Corner blocks of a puzzle cube are shells with a separate foot that hooks them into the cube. This part is the shell. The datum is the cube's middle, with the corner toward +x, +y and +z.

1. Neighbouring blocks end at 9.2 mm on all three sides and slide past with 0.2 mm play. They may arrive slightly out of line and must not jam on the inner edges.
2. A three-faced cover closes it at 26.6 mm and is joined for good.
3. The foot is a dome of 19.4 mm radius with a hole along the diagonal. The hole is 4.8 mm round with three flats 2.1 mm from its axis, and 0.2 mm a side tighter below 18.4 mm. The dome's boss ends at 16.8 mm. This joint is permanent too.
4. A plug in the foot has a 1.8 mm pin on the diagonal, reaching out to 18.8 mm.
5. Three 4 × 1 mm disc magnets lie flat inside the inner walls, centred 23 mm out both ways.
6. A pull of 50 N acts outward.

Yearly need: 1.6 million.

The inner edges are what jam, so a cone of 59° half angle about the diagonal cuts them back. The relief fades out near the rim, where the block should look square.

The walls are 1 mm thick. Three cradles seat the magnets against them. Each cradle is open on the side that faces outward, so the mould can pull along the diagonal without slides.

A stalk with three flats fits the foot's hole and keys it. It ends at 17.4 mm, so it overlaps the tight part of the hole by 1 mm, and that overlap melts in the weld. The end stays 0.6 mm inside the boss, which leaves room for gate mark and flash. A 2 mm bore takes the pin. The stalk's section is 13.5 mm², so 50 N gives 3.7 MPa.

Ridges 0.3 mm high along the rim melt into the cover. They stand back from the sliding faces. The material is clear red ABS, which welds to covers of ordinary ABS.

The part in CadQuery (millimetres):

```python
"""Corner body."""

from math import radians, sin, tan
import cadquery as cq

SIZE = 56
FILM = 0.1  # sticker
CAP = 1.3  # purple band at the side of a block
ROUND = 1  # inner edges of the block
MID = 9.2  # half the width of the middle layer
PLAY = 0.2  # between pieces that slide
WALL = 1
FACE = SIZE / 2 - FILM
RIM = FACE - CAP  # where the caps sit on the bodies
OUT = MID + PLAY  # where an outer layer begins
FOOT = 19.4
SKIRT = FOOT + PLAY
MAGNET_D = 4
MAGNET_T = 1
MAGNET_AT = 23
SEAT_D = MAGNET_D + PLAY  # with room for glue
FLARE_AT, FLARE = 17.8, 59  # cone that relieves the inner edges for corner cutting
CRADLE_D, CRADLE_FOOT = 5.7, 8.5
STALK_D = 4.8
STALK_FLAT = 2.1
STALK_END = 16.8
STALK_ROOT = 21
PILOT_D = 2
STALK_SINK = 0.6  # the stalk ends inside the foot, which leaves room for its gate's vestige and the weld's flash
STALK_TIP = STALK_END + STALK_SINK
RIDGE_H = 0.3
RIDGE_ANGLE = 70
RIDGE_AT = 0.7
RIDGE_SLOPE = 40
DIAGONAL = cq.Plane((0, 0, 0), (-1, -1, 2), (1, 1, 1))  # a corner lies between +x, +y and +z
THIRDS = [cq.Location((0, 0, 0), (1, 1, 1), 120 * k) for k in range(3)]


def corner_block(far, inset=0):
    near = OUT + inset
    flare = cq.Solid.makeCone(
        0, SIZE * tan(radians(FLARE)), SIZE, cq.Vector(0, 0, FLARE_AT + inset / sin(radians(FLARE)))
    )
    return (
        cq.Workplane("XY", origin=(near, near, near))
        .box(far - near, far - near, far - near, centered=False)
        .edges("(<X and <Y) or (<Y and <Z) or (<Z and <X)")
        .fillet(ROUND - inset / 2)
        .intersect(flare.moved(cq.Location(DIAGONAL)))
    )


def corner_room():
    """Inside of a corner body, less three magnet cradles."""
    cradle = (
        cq.Workplane(cq.Plane((MAGNET_AT, MAGNET_AT, OUT + WALL), (-1, 1, 0), (1, 1, 0)))
        .polyline([
            (SEAT_D / 2, 0),
            (CRADLE_FOOT / 2, 0),
            (CRADLE_D / 2, MAGNET_T),
            (SEAT_D / 2, MAGNET_T),
        ])
        .close()
        .revolve(180, (0, 0, 0), (0, 1, 0))
    )
    room = corner_block(FACE, WALL).intersect(
        cq.Workplane(DIAGONAL).workplane(offset=STALK_ROOT).rect(2 * SIZE, 2 * SIZE).extrude(SIZE)
    )
    for third in THIRDS:
        room = room.cut(cradle.val().moved(third))
    return room


def stalk():
    """Round, with three flats that key the foot."""
    length = SKIRT + PLAY - STALK_TIP
    tip = cq.Workplane(DIAGONAL).workplane(offset=STALK_TIP)
    flats = tip.polygon(3, 4 * STALK_FLAT).extrude(length)
    return tip.circle(STALK_D / 2).extrude(length).intersect(flats)


def ridge(slope):
    """Section of an energy director, by the slope of its first flank."""
    return [(0, RIDGE_H), *[(-RIDGE_H / tan(radians(angle)), 0) for angle in (slope, slope + RIDGE_ANGLE)]]


# leans with the mould's pull, and stands back from the sliding face
director = (
    cq.Workplane("XZ", origin=(OUT + RIDGE_AT, RIM, RIM))
    .polyline(ridge(RIDGE_SLOPE))
    .close()
    .extrude(RIM - OUT)
    .intersect(cq.Workplane("XY").polyline([(0, 0), (SIZE, SIZE), (0, SIZE)]).close().extrude(SIZE))
)
director = director.union(director.val().mirror(cq.Vector(1, -1, 0), cq.Vector(0, 0, 0)))

body = corner_block(RIM).union(stalk()).cut(corner_room())
for third in THIRDS:
    body = body.union(director.val().moved(third))
body = body.cut(cq.Workplane(DIAGONAL).circle(PILOT_D / 2).extrude(SIZE))  # bore for the plug's pin

result = body
```
